Hot air has to be blown across the top of a stove's fire, where it burns the smoke. This tube spans the firebox and is fed from a channel at each end.

- The channels' 3 mm webs have their fire-side faces 448 mm apart, with 35 mm of free depth behind each.
- The holes in the webs are 25.5 mm; the right one is 1.5 mm taller.
- A key, 3 mm wide and as thick as the web, stands 2.25 mm into the left hole from its front side, 15° below level. The air should leave in that direction, forward and 15° down.
- Jet area: 280 to 310 mm², spread evenly over about 400 mm.
- It shares a 1.1 kg baffle with three others and sits in flame.
- The owner must be able to replace it through the door with pliers, yet it mustn't turn or creep out.
- 1,500 a year.

Flame and thin walls rule out plain steel, so this is 304 stainless tube, 25 × 1.5 mm, sawn to 464 mm. Each end passes 5 mm beyond its web. The free depth behind the right web lets the tube go in there first, then slide left.

Thirty holes of 3.55 mm give 297 mm² at 14 mm pitch. The 22 mm bore has 380 mm² and is fed from both ends, so the holes do the metering.

The key does the locking. An L-shaped slot in the left end slides over it, then the tube is twisted 40°. Just before the seat, the slot narrows to 2.7 mm against the 3 mm key. A slit beside it frees a finger of the wall, which snaps over and holds the tube. The finger is only some 12 mm long and 4 mm wide, so it yields as it passes, and of the 0.3 mm only about 0.1 mm springs back to hold. How well it holds, both new and after long heating, is still to be tested.

Slot and jets lie on the same side, so seating the key also aims the jets, and one set-up drills and mills everything.

The part in OpenSCAD (millimetres):

```openscad
// Front air tube, drawn about its middle with the jets up; in the stove they point forward and 15° down.

$fn = 96;

BOX_X = 267;
WALL = 5;
DUCT_T = 3;
IN_X = BOX_X - WALL;
CHANNEL = 38;
TUBE_D = 25;
TUBE_WALL = 1.5;
TUBE_L = 464;
JETS = [[30, 3.55], [30, 3.45], [20, 3.75], [15, 3.25]];
JET_SPAN = 406;
LOCK_W = 2.5;
LOCK_X = CHANNEL - IN_X - DUCT_T / 2;
LOCK_FLOOR = 4;
LOCK_PATH = [  // middle line of the twist lock's slot, from its key
    [-8, -8.8], [0.35, -8.8], [0.35, 1.3],  // mouth and back wall
    [-1.5, 3], [-1.5, 8.5], [-1.5, 3],  // slit that frees the finger
    [-0.45, 1.2], [-0.45, -1.2], [0.25, -3], [-0.9, -6.4], [-8, -6.4]  // seat, waist and lead-in
];

module tube() {
    rotate([0, 90, 0])
        linear_extrude(TUBE_L, center = true)
            difference() {
                circle(d = TUBE_D);
                circle(r = TUBE_D / 2 - TUBE_WALL);
            }
}

module holes(jets, jet_d) {
    for (i = [0 : jets - 1])
        translate([-JET_SPAN / 2 + i * JET_SPAN / (jets - 1), 0, LOCK_FLOOR])
            cylinder(d = jet_d, h = TUBE_D);
}

module lock() {
    translate([LOCK_X, 0, LOCK_FLOOR])
        linear_extrude(TUBE_D)
            for (i = [0 : len(LOCK_PATH) - 2])
                hull() {
                    translate(LOCK_PATH[i]) circle(d = LOCK_W);
                    translate(LOCK_PATH[i + 1]) circle(d = LOCK_W);
                }
}

// Twisted with pliers, the finger beside its slot springs over the channel's key, and the slot's waist keeps it there.
module make_air_tube(jets, jet_d) {
    difference() {
        tube();
        holes(jets, jet_d);
        lock();
    }
}

make_air_tube(JETS[0][0], JETS[0][1]);
```
